Three small solenoid valves switch compressed air to three actuators, and this part joins them to supply, exhaust and hoses. Air is clean, at 6.2 to 7.6 bar.

Each valve is 15 mm wide and 21 high, plus 19.5 mm for the coil on top. Its flat face has three 2 mm ports in an upright row, 6.5 mm apart: supply on top, outlet in the middle, exhaust below. Two M3 screws hold it, level with the middle port and 9.7 mm apart.

Every fitting has an M5 thread: one hose per actuator, leaving upward; the air inlet and a pressure switch on the supply; two silencers on the exhaust. The part stands on a sheet floor, with two M4 screws from below, 50 mm apart and 14 mm behind the valves' face. The place is cool and dry. We need 40 a year.

Straight drillings from open faces do everything here, so I mill a 60 × 20 × 28 mm block of 6061 and anodise it.

The valves stand 16 mm apart, 1 mm more than their width. Supply and exhaust are two 4.2 mm galleries right through the block, 6 mm behind the valve face and level with the upper and lower ports. Short 2 mm holes link each port to its gallery. Both ends of both galleries are tapped M5, which gives exactly the four places for inlet, switch and silencers, and no plugs.

The middle port's hole passes between the galleries with 3.4 mm of metal on either side. At 14 mm depth it meets a hole drilled from the top, whose mouth is tapped M5 for the hose.

The M3 threads lie on the same middle level, so they too miss the galleries. The M4 threads enter from the foot, behind the galleries.

CAD program (build123d, mm):

```python
"""Pilot manifold. Supply and exhaust galleries run from end to end. At each station a solenoid valve joins one or the other
to the middle port, which passes between them to its outlet on top."""

from math import radians, tan
from build123d import *

X, Y, Z = Vector(1, 0, 0), Vector(0, 1, 0), Vector(0, 0, 1)
CUT = Mode.SUBTRACT
PITCH = {2.5: 0.45, 3: 0.5, 4: 0.7, 5: 0.8, 6: 1, 8: 1.25}
DRILL_POINT = 118
SHEET = 1.5
AIR_THREAD = 5
AIR_WAY = 2
PILOT_BLOCK = (60, 20, 28)
PILOT_PITCH = 16
PILOT_PORT_PITCH, PILOT_SCREW_PITCH, PILOT_GALLERY_Y, PILOT_OUTLET_Y, PILOT_FIXING_PITCH = 6.5, 9.7, 6, 14, 50
PILOT_STATIONS = [(k * PILOT_PITCH, PILOT_BLOCK[2] / 2) for k in (-1, 0, 1)]  # x and z of each valve's middle port


def on(point, way, across=None):
    """A place whose z points along way."""
    across = across or (Y if abs(way.X) > 0.9 else X)
    return Plane(point, across - way * across.dot(way), way).location


def at_y(y, places):
    return [Vector(x, y, z) for x, z in places]


def at_z(z, places):
    return [Vector(x, y, z) for x, y in places]


def oblong(wide, high, radius=0, centre=(0, 0)):
    with BuildSketch() as sketch:
        with Locations(centre):
            RectangleRounded(wide, high, radius) if radius else Rectangle(wide, high)
    return sketch.sketch


def pad(sketch, start, end, plane=Plane.XY, mode=Mode.ADD):
    """Extrudes a sketch between two heights over a plane."""
    extrude(plane.offset(start) * sketch, end - start, dir=plane.z_dir, mode=mode)


def rod(points, way, d, length, mode=Mode.ADD):
    with Locations(*[on(p, way) for p in points]):
        Cylinder(d / 2, length, align=(Align.CENTER, Align.CENTER, Align.MIN), mode=mode)


def drill(points, way, d, depth=SHEET):
    rod(points, way, d, depth, CUT)


def blind(points, way, d, depth):
    """Holes that end in the drill's point."""
    drill(points, way, d, depth)
    with Locations(*[on(Vector(p) + way * depth, way) for p in points]):
        Cone(d / 2, 0, d / 2 / tan(radians(DRILL_POINT / 2)), align=(Align.CENTER, Align.CENTER, Align.MIN), mode=CUT)


def tap(points, way, size, depth):
    """Blind tapped holes, drilled three pitches deeper."""
    drill(points, way, size, depth)
    blind(points, way, size - PITCH[size], depth + 3 * PITCH[size])


PILOT_SCREWS = [(x + side * PILOT_SCREW_PITCH / 2, z) for x, z in PILOT_STATIONS for side in (-1, 1)]
PILOT_FIXINGS = [(side * PILOT_FIXING_PITCH / 2, PILOT_OUTLET_Y) for side in (-1, 1)]
PILOT_OUTLETS = [Vector(x, PILOT_OUTLET_Y, PILOT_BLOCK[2]) for x, _ in PILOT_STATIONS]
PILOT_SUPPLY, PILOT_EXHAUST = (Vector(0, PILOT_GALLERY_Y, PILOT_BLOCK[2] / 2 + side * PILOT_PORT_PITCH) for side in (1, -1))

long, deep, high = PILOT_BLOCK
galleries = (PILOT_SUPPLY, PILOT_EXHAUST)
core = AIR_THREAD - PITCH[AIR_THREAD]
with BuildPart() as manifold:
    pad(oblong(long, high, 1, (0, high / 2)), -deep, 0, Plane.XZ)
    drill([p - X * long / 2 for p in galleries], X, core, long)
    for out in (X, -X):
        drill([p + out * long / 2 for p in galleries], -out, AIR_THREAD, 6)
    drill([p + (x, -PILOT_GALLERY_Y) for p in galleries for x, _ in PILOT_STATIONS], Y, AIR_WAY, PILOT_GALLERY_Y)
    drill(at_y(0, PILOT_STATIONS), Y, AIR_WAY, PILOT_OUTLET_Y)
    drill(PILOT_OUTLETS, -Z, AIR_THREAD, 6)
    blind(PILOT_OUTLETS, -Z, core, high / 2 + AIR_WAY)
    tap(at_y(0, PILOT_SCREWS), Y, 3, 7)
    tap(at_z(0, PILOT_FIXINGS), Z, 4, 8)

result = manifold.part
```
